We need the body of the drive wheel for a warehouse robot, 20,000 a year. It joins a gearmotor shaft to a moulded tread.

Take the shaft's shoulder as zero, outward positive. The shaft is 25 mm across and 40 mm long, with an 8 × 7 × 32 key to DIN 6885 A. A 34 mm washer and an M8 end screw clamp the wheel against the shoulder. The gearbox nose, 70 mm across, ends 3 mm behind zero.

The finished wheel spans 0 to 50 mm and is 200 mm across, of which the tread takes 8 mm all round. The tread must neither turn on the wheel nor walk off sideways.

Worst standing load is 2.1 kN on the floor, with 69 N m peak torque in both directions. It runs indoors on concrete, sometimes damp. Extra weight here does no harm, because it helps grip.

Weight is welcome and the load is modest, so grey iron, sand cast, is the cheap answer. The mould parts in the middle of the web, and the inner faces lean 3.7° or more to release.

The rim is 184 mm across and 8 mm thick at its edges. A 9 mm web at mid-width puts the floor load straight into it. The web has six holes of 30 mm.

The boss is 54 mm across and 42 mm long, 2 mm more than the shaft, so the end washer clamps the hub and not the shaft's end. Peak torque puts 69 / 0.0125 = 5.5 kN on the key. Over 3 × 24 mm of flank that is 77 MPa, which iron bears.

Twelve shallow pockets in each side of the rim fill with tread material. Their ends stop it from walking off and their flanks stop it from turning, even if the bond fails.

The part in build123d (millimetres):

```python
"""Wheel hub."""

import math
from build123d import *

SHAFT_D = 25
KEY = (8, 7, 32)
KEYWAY_R = 15.8
HUB_L = 42
WHEEL_D = 200
WHEEL_W = 50
TYRE_T = 8
RIM_T, WEB_T, HUB_D, WEB_HOLE_D, WEB_HOLE_R = 8, 9, 54, 30, 56
TREAD_KEYS, TREAD_KEY = 12, (2.5, 18, 17)  # pockets in each side of the rim: depth, width and length
LEAD_IN = 0.6


def tan(angle):
    return math.tan(math.radians(angle))


def turned(*outline, arc=360):
    """A body of revolution about z from its (r, z) outline; a sector lies evenly about +x."""
    with BuildPart() as body:
        with BuildSketch(Plane.XZ.rotated((0, 0, -arc / 2 if arc < 360 else 0))):
            with BuildLine():
                Polyline(*outline, close=True)
            make_face()
        revolve(axis=Axis.Z, revolution_arc=arc)
    return body.part


def drafted(length, width, height, draft, corner=None):
    """A boss or rib that stands on z = 0, where it is length x width, and narrows upward."""
    with BuildPart() as body:
        with BuildSketch():
            if corner:
                RectangleRounded(length, width, corner)
            elif length == width:
                Circle(width / 2)
            else:
                SlotOverall(max(length, width), min(length, width), rotation=90 * (width > length))
        extrude(amount=height, taper=draft)
    return body.part


def keyed_bore(length):
    """25 H7 with a keyway to DIN 6885 and a lead-in."""
    with BuildPart() as bore:
        add(turned((0, 0), (SHAFT_D / 2 + LEAD_IN, 0), (SHAFT_D / 2, LEAD_IN), (SHAFT_D / 2, length), (0, length)))
        Box(KEYWAY_R, KEY[0], length, align=(Align.MIN, Align.CENTER, Align.MIN))
    return bore.part


def tread_keys():
    """Drafted pockets in both sides of the rim. The tread fills them, so it can neither turn nor walk off."""
    (depth, width, length), rim, beyond = TREAD_KEY, WHEEL_D / 2 - TYRE_T, 5
    with BuildPart() as key:
        with Locations((rim - depth + 10, 0, -beyond)):
            add(drafted(20, width, length + beyond, 2, 3))
    return [Rot(0, 0, 360 / TREAD_KEYS * k) * side * key.part for k in range(TREAD_KEYS) for side in (Pos(), Pos(0, 0, WHEEL_W) * Rot(180, 0, 0))]


def hub_casting(stock):
    """The mould parts in the middle of the web."""
    mid, rim, lean = WHEEL_W / 2, WHEEL_D / 2 - TYRE_T, WHEEL_W / 2 * tan(3)
    low, high, inside = mid - WEB_T / 2, mid + WEB_T / 2, WHEEL_D / 2 - TYRE_T - RIM_T
    keys = tread_keys()
    with BuildPart() as hub:
        with BuildSketch(Plane.XZ) as section:
            Polygon((0, 0), (HUB_D / 2, 0), (HUB_D / 2 + lean, low), (inside - lean, low), (inside, 0), (rim, 0), (rim, WHEEL_W), (inside, WHEEL_W), (inside - lean, high),
                    (HUB_D / 2 + lean, high), (HUB_D / 2, HUB_L), (0, HUB_L), align=None)
            fillet(section.vertices().filter_by(lambda v: low - 1 < v.Y < high + 1), 4)
            if stock:
                Polygon((inside, 0), (inside + 0.2, -stock), (rim + stock, -stock), (rim + stock + lean, mid), (rim + stock, WHEEL_W + stock), (inside + 0.2, WHEEL_W + stock), (inside, WHEEL_W), (rim - 1, mid), align=None)
                Polygon((0, -stock), (HUB_D / 2 - 0.2, -stock), (HUB_D / 2, 0), (HUB_D / 2, HUB_L), (HUB_D / 2 - 0.2, HUB_L + stock), (0, HUB_L + stock), align=None)
        revolve(axis=Axis.Z)
        window = turned((0, low - 5), (WEB_HOLE_D / 2 + 1, low - 5), (WEB_HOLE_D / 2, mid), (WEB_HOLE_D / 2 + 1, high + 5), (0, high + 5))
        with PolarLocations(WEB_HOLE_R, 6, 15):
            add(window, mode=Mode.SUBTRACT)
        add(keys, mode=Mode.SUBTRACT)
    return hub.part


with BuildPart() as hub:
    add(hub_casting(0))
    add(keyed_bore(HUB_L), mode=Mode.SUBTRACT)

result = hub.part
```
